Design the rear end of an underwater thruster's motor housing. It closes the dry motor space, carries the shaft's rear bearing and leads the water to the propeller.

Zero is the housing's rear face, 42 mm across; aft is positive.
- Housing: internal M30 × 1 thread from -17 to -8.25 mm, then a 31.5 mm sealing bore for a 29 × 1.5 O-ring.
- Shaft: 5 mm, in a 16 × 5 mm bearing at +40 to +45 mm. It is fitted from the front with a 9 mm retaining ring.
- Seal cartridge: a 15 mm spigot, 7.3 mm long, seated at +53 mm. Its body behind is 17 mm across.
- Four 4 mm struts that carry the nozzle, on the diagonals. They lean out 30° from the axis and pass 52 mm from it at +69 mm.

Sea pressure 3 MPa; thrust 46 N either way. 600 a year.

Bearing, seal socket and thread must share one axis, so this is a turned piece, in 6061 that is anodised against the sea.

Outside it tapers from 42 mm to 20 mm over 60 mm, to keep the flow attached. At the tip that leaves 2.5 mm round the 15 mm cartridge socket. The socket is 7 mm deep with a flat floor, and the sea presses the cartridge onto it with about 470 N.

The bearing seat is 15.99 mm, a light press, with a step behind it that takes thrust in reverse. Ahead of it the bore opens to 20 mm, so shaft and retaining ring pass in from the front. The thread sits on the dry side of the O-ring land.

The strut holes are 4.1 mm for a bonded fit and about 10 mm deep. They stop 2.2 mm short of the bore: a through hole would make each bond a seal.

The part in build123d (millimetres):

```python
"""Tail cone. Z points aft, and the housing's rear face, the brief's zero, is at z = CONE_Y."""

import math
from build123d import *

CONE_Y = 97
TIP_Y = 157
CONE_THREAD = 30
CONE_LAND = 31.5
GLAND_DEEP, GLAND_WIDE = 1.13, 2  # groove for a 1.5 mm cord, ISO 3601-2
BEARING_D = 16
BEARING_W = 5
BEARING_SEAT = BEARING_D - 0.01  # M7
SHIELD_Y = -9
BEARING_Y = (SHIELD_Y + 2, 137)
CARTRIDGE_D = 15
CARTRIDGE_IN = 7
STRUT_D = 4
STRUT_R = 52
STRUT_KNEE = 166
STRUT_LEAN = 30
STRUT_L = 76
STRUT_TURNS = (45, 135, 225, 315)
CUT = Mode.SUBTRACT


def sin(angle):
    return math.sin(math.radians(angle))


def cos(angle):
    return math.cos(math.radians(angle))


def outline(points, plane=Plane.XY):
    """A face through corners (u, v); a third size rounds the corner, or chamfers it if negative."""
    corners = []
    for k, point in enumerate(points):
        here, size = Vector(point[:2]), point[2] if len(point) > 2 else 0
        back, on = [(Vector(points[i % len(points)][:2]) - here).normalized() for i in (k - 1, k + 1)]
        half = back.get_angle(on) / 2
        reach = size * cos(half) / sin(half) if size > 0 else -size
        middle = [here + (back + on).normalized() * (size / sin(half) - size)] if size > 0 else []
        corners.append([here + back * reach, *middle, here + on * reach] if size else [here])
    edges = []
    for corner, following in zip(corners, corners[1:] + corners[:1]):
        if len(corner) > 1:
            edges.append(Edge.make_three_point_arc(*corner) if len(corner) == 3 else Edge.make_line(*corner))
        if (corner[-1] - following[0]).length > 1e-6:
            edges.append(Edge.make_line(corner[-1], following[0]))
    return plane * Face(Wire(edges))


def section(points):
    """Half section (r, z) of a piece that is round about Z."""
    return outline(points, Plane.XZ)


def discs(d, places=((0, 0),), plane=Plane.XY):
    return [plane * Pos(*place) * Face(Wire.make_circle(d / 2)) for place in places]


def gland(r, z, deep=GLAND_DEEP, wide=GLAND_WIDE):
    return [(r, z), (r - deep, z), (r - deep, z + wide), (r, z + wide)]


def seal_land(land, shoulder):
    seal = land / 2 - 0.03
    return [(seal, shoulder - 7, -0.3), *gland(seal, shoulder - 5), (seal, shoulder)]


def spigot(thread, land, start, shoulder):
    """Thread, relief and O-ring land, rising from start to a shoulder."""
    return [(thread / 2, start, -0.7), *gland(thread / 2, shoulder - 9, 0.7)[:3], *seal_land(land, shoulder)]


def bearing_nose(bearing, tip, room):
    """From a thruster's tip inward: cartridge seat, shaft hole, bearing seat."""
    top, r = bearing + BEARING_W, BEARING_SEAT / 2
    return [(CARTRIDGE_D / 2, tip, -0.5), (CARTRIDGE_D / 2, tip - CARTRIDGE_IN), (3, tip - CARTRIDGE_IN), (3, top + 1), (7, top + 1), (7, top), (r, top), (r, bearing - 1, -0.5), (room, bearing - 1)]


def tail_cone_section():
    return [*spigot(CONE_THREAD, CONE_LAND, CONE_Y - 17, CONE_Y), (21, CONE_Y), (17, 122, 300), (10, TIP_Y), *bearing_nose(BEARING_Y[1], TIP_Y, 10), (10, CONE_Y - 17, -0.5)]


STRUT_WAY = Vector(sin(STRUT_LEAN), 0, cos(STRUT_LEAN))
STRUT_ROOT = Vector(STRUT_R, 0, STRUT_KNEE) - STRUT_WAY * STRUT_L

with BuildPart() as p:
    revolve(section(tail_cone_section()), Axis.Z)
    for turn in STRUT_TURNS:
        extrude(discs(STRUT_D + 0.1, plane=Plane(STRUT_ROOT.rotate(Axis.Z, turn), z_dir=STRUT_WAY.rotate(Axis.Z, turn))), 25, mode=CUT)

result = p.part
```
